Carries a survey vehicle's navigation electronics, 2.7 kg and 37 W, in the dry hull. Datum: hull axis at the front joint; x aft, y starboard, z up; mm.

- Rests on two rails, 15 square, tops at z 7.5, y ±86.5; M4 at x 25, 140, 256.
- Joint rings: radius 95 up to x 15.5 and from x 279.5; radius 103 next to these.
- Units, 80 high, M4 from below: inertial unit (x 32, 102; y ±45); computer (130, 214; y 16, 60); three slim units (132, 212; y −8, −35, −61). They span y −72 to 68.
- Heat leaves through the units' bases into flat pipes bonded beneath at y ±45, from x 110 to 290.
- Slide runners: 3 mm studs at x 75, y ±67.
- An 18 mm grommet at x 252, y 18.
- 15 a year.

Units this tall need a trough between the rails, and their heat needs a metal floor. I laser-cut 2 mm 5052 aluminium, which bends without cracking, and fold it four times: two walls, and two flanges that lie on the rails.

The walls are 150.4 apart inside. That clears the units and leaves 1.8 to the rails. The floor is at z −66, which keeps the mass low. Its rounded outer corners reach radius 101.2, inside the rings' 103.

They would not pass the rings' 95 ribs, so the tray runs from x 18 to 279 and stops 0.5 short of the rear one.

The floor is flat and unbroken but for the screw holes, two stud holes and the grommet's hole, so units bed on it and pipes can be bonded below. Each wall has two slotted windows, 60 × 28. All holes are cut in the flat, in one setting.

CAD program (build123d, mm):

```python
"""Navigation tray. The solid's x = 0 is its front edge, 18 aft of the front joint; y and z are measured from the hull's axis.
Stations in the program are counted from the vehicle's nose, where the front joint is at 1270."""

from typing import NamedTuple
from build123d import *

NOSE_SEAM = 240
SEAMS = (855, 1270, 1565)
WEB = 4
RAIL = 15
RAIL_Y = 86.5
RAIL_PLAY = 0.5
TRAY_T, TRAY_W, TRAY_FLOOR, TRAY_BEND_R, TRAY_S, TRAY_INSET = 2, 150.4, -66, 2, 18, 12
TRAY_WINDOW, TRAY_WINDOW_Z = (60, 28), -30
RUNNER_S = 75
RUNNER_STUD_Y = 67
RUNNER_STUD = (3, 10)
PIPE_SECTION = (10.3, 4)
PIPE_Y = 45
PIPE_SETBACK = 1
CONDENSER_L = 40
END_SCREW_ZS = (-52, -22)
PACK_SLOT = (10.5, 5.5)  # side slots for a battery's end plate; this tray has none
PLUG_H = 8
DECK_X = 1526
BRIDGE_SCREW_S = 25
PITCH = {2.5: 0.45, 3: 0.5, 4: 0.7, 5: 0.8, 6: 1, 8: 1.25, 10: 1.5, 14: 1, 16: 1.5}
CLEARANCE = {2.5: 2.9, 3: 3.4, 4: 4.5, 5: 5.5, 6: 6.6, 10: 10.2, 16: 16.25}
TOP = (Align.CENTER, Align.CENTER, Align.MAX)
FLIP, AFT, AHEAD = Rot(180, 0, 0), Rot(0, 90, 0), Rot(0, -90, 0)


def rounded(points, plane=Plane.XY):
    """A polygon; a third number rounds that corner."""
    with BuildSketch(plane) as sketch:
        Polygon(*[p[:2] for p in points], align=None)
        for x, y, radius in (p for p in points if len(p) > 2):
            fillet(sketch.vertices().sort_by_distance((x, y, 0))[0], radius)
    return sketch.sketch


def laid(profile, start, way=1):
    """A profile moved to start along its axis, running that way."""
    return [(start + way * s, *rest) for s, *rest in profile]


def corners(length, width):
    return [Pos(i * length / 2, j * width / 2, 0) for i in (-1, 1) for j in (-1, 1)]


def lift(z):
    return Pos(0, 0, z)


class Drilled(NamedTuple):
    """A drilled hole; at is its mouth, with z pointing out."""
    at: Location
    d: float
    depth: float
    pitch: float = 0
    thread: float = 0
    sink: float = 0


def tapped(at, size, thread, pitch=None, depth=None):
    """A tapped hole, drilled two pitches past its thread unless a depth is given."""
    pitch = pitch or PITCH[size]
    return Drilled(at, size, depth or round(thread + 2 * pitch, 1), pitch, thread)


def bore(places, d, depth, above=0):
    """Cuts flat-bottomed holes from the part that is being built."""
    with Locations(*[p * lift(above) for p in places]):
        Cylinder(d / 2, depth + above, align=TOP, mode=Mode.SUBTRACT)


class Unit(NamedTuple):
    """A bought box of electronics: the middle of its base, its size, its tapped holes underneath, and its plugs."""
    place: Location
    size: tuple
    feet: list
    plugs: dict

    def socket(self, name):
        """Where a plug sits: on the top at (x, y), or at a place of its own."""
        spot = self.plugs[name]
        return spot if isinstance(spot, Location) else Pos(*spot, self.size[2])

    def plug(self, name):
        return self.place * self.socket(name) * lift(PLUG_H)

    @property
    def holes(self):
        return [tapped(p * FLIP, 4, 7.5) for p in self.feet]


def on_floor(x, y=0):
    return Pos(x, y, TRAY_FLOOR)


def pair(length):
    return [Pos(-length / 2, 0, 0), Pos(length / 2, 0, 0)]


FLANGE_Z = RAIL / 2 + TRAY_T
INERTIAL_UNIT = Unit(on_floor(1337), (88, 110, 80), corners(70, 90), {"computer": (25, 45), "log": (25, -45)})
COMPUTER = Unit(on_floor(1442, 38), (100, 60, 80), corners(84, 44), {
    "supply": (-42, -2), "control": (-42, -20), "inertial": (-42, 20), "fore bus": (-26, -4), "switch": (-8, -20), "radio": (8, -20), "modem": (32, -20),
    "aft bus": (40, 0), "pack": (-10, 8), "leak": Pos(50, 10, 20) * AFT, "camera": Pos(50, -20, 36) * AFT})
SWITCH_UNIT = Unit(on_floor(1442, -8), (100, 22, 80), pair(80), {"sonar": (-40, 0), "obstacle": (-24, 0), "computer": (-8, 0), "socket": (43, 0)})
RADIO_UNIT = Unit(on_floor(1442, -35), (100, 22, 80), pair(80), {"mast 1": (-42, 0), "mast 2": (-26, 0), "mast 3": (-10, 0), "computer": (8, 0), "backup": (43, 0)})
MODEM_UNIT = Unit(on_floor(1442, -61), (100, 22, 80), pair(80), {"head": (-42, 0), "computer": (32, 0)})


class Bay(NamedTuple):
    """A tray on two rails. They hang from the ring at end, and slide onto two screw heads at start."""
    start: float
    end: float
    screw_xs: tuple
    window_xs: tuple
    units: list
    lead_holes: list = []
    side_xs: list = []
    tray_end: float = 0

    @property
    def rail_length(self):
        return self.end - self.start - RAIL_PLAY

    @property
    def rails(self):
        return [Pos(self.end, y, 0) for y in (-RAIL_Y, RAIL_Y)]

    @property
    def rail_holes(self):
        return [tapped(AFT, 6, 14), Drilled(Pos(-self.rail_length, 0, 0) * AHEAD, 10.5, 8, sink=13),
                *[tapped(Pos(x - self.end, 0, RAIL / 2), 4, 7.5) for x in self.screw_xs]]

    @property
    def seam(self):
        return self.start if self.start == NOSE_SEAM else self.start - WEB

    @property
    def tray_place(self):
        return Pos(self.seam + TRAY_S, 0, 0)

    @property
    def tray_length(self):
        return (self.tray_end or self.end - TRAY_INSET) - self.tray_place.position.X

    @property
    def runners(self):
        return [Pos(self.seam + RUNNER_S, 0, 0) * Rot(0, 0, turn) for turn in (0, 180)]

    @property
    def pipes(self):
        return [Pos(self.end - PIPE_SETBACK, y, PIPE_Z) for y in (PIPE_Y, -PIPE_Y)]

    @property
    def condensers(self):
        return [Pos(self.end - CONDENSER_L / 2, 0, 0) * Rot(0, 0, turn) for turn in (0, 180)]

    @property
    def floor_holes(self):
        """Each as x, y and diameter."""
        holes = [*[(u.place * p, CLEARANCE[4]) for u in self.units for p in u.feet], *[(p * RUNNER_STUD_AT, RUNNER_STUD[0]) for p in self.runners]]
        return [*[(p.position.X, p.position.Y, d) for p, d in holes], *[(*p, GROMMET_D) for p in self.lead_holes]]


CAMERA_WAY, GROMMET_D, RUNNER_STUD_AT = (1522, 18), 18, on_floor(0, RUNNER_STUD_Y) * FLIP
NAVIGATION_BAY = Bay(SEAMS[1] + WEB, SEAMS[2] - WEB, (SEAMS[1] + BRIDGE_SCREW_S, 1410, DECK_X), (1350, 1470), [INERTIAL_UNIT, COMPUTER, SWITCH_UNIT, RADIO_UNIT, MODEM_UNIT], [CAMERA_WAY])
TRAY_EDGE = RAIL_Y + RAIL / 2
PIPE_Z = TRAY_FLOOR - TRAY_T - PIPE_SECTION[1] / 2
bay = NAVIGATION_BAY

inner, outer, wall = TRAY_BEND_R, TRAY_BEND_R + TRAY_T, TRAY_W / 2
upper = [(wall, TRAY_FLOOR, inner), (wall, FLANGE_Z, outer), (TRAY_EDGE, FLANGE_Z)]
lower = [(TRAY_EDGE, FLANGE_Z - TRAY_T), (wall + TRAY_T, FLANGE_Z - TRAY_T, inner), (wall + TRAY_T, TRAY_FLOOR - TRAY_T, outer)]
x0 = bay.tray_place.position.X
with BuildPart() as part:
    extrude(rounded([*upper, *lower, *laid([*upper, *lower], 0, -1)[::-1]], Plane.YZ), bay.tray_length, dir=(1, 0, 0))
    with BuildSketch(Plane.XZ):
        with Locations(*[(x - x0, TRAY_WINDOW_Z) for x in bay.window_xs]):
            SlotOverall(*TRAY_WINDOW)
        for x, slotted in zip(bay.side_xs, (False, True)):
            with Locations(*[(x - x0, z) for z in END_SCREW_ZS]):
                SlotOverall(*PACK_SLOT) if slotted else Circle(CLEARANCE[5] / 2)
    extrude(amount=TRAY_EDGE, both=True, mode=Mode.SUBTRACT)
    bore([Pos(x - x0, y, FLANGE_Z) for x in bay.screw_xs for y in (-RAIL_Y, RAIL_Y)], CLEARANCE[4], TRAY_T)
    for x, y, d in bay.floor_holes:
        bore([on_floor(x - x0, y)], d, TRAY_T)

result = part.part
```
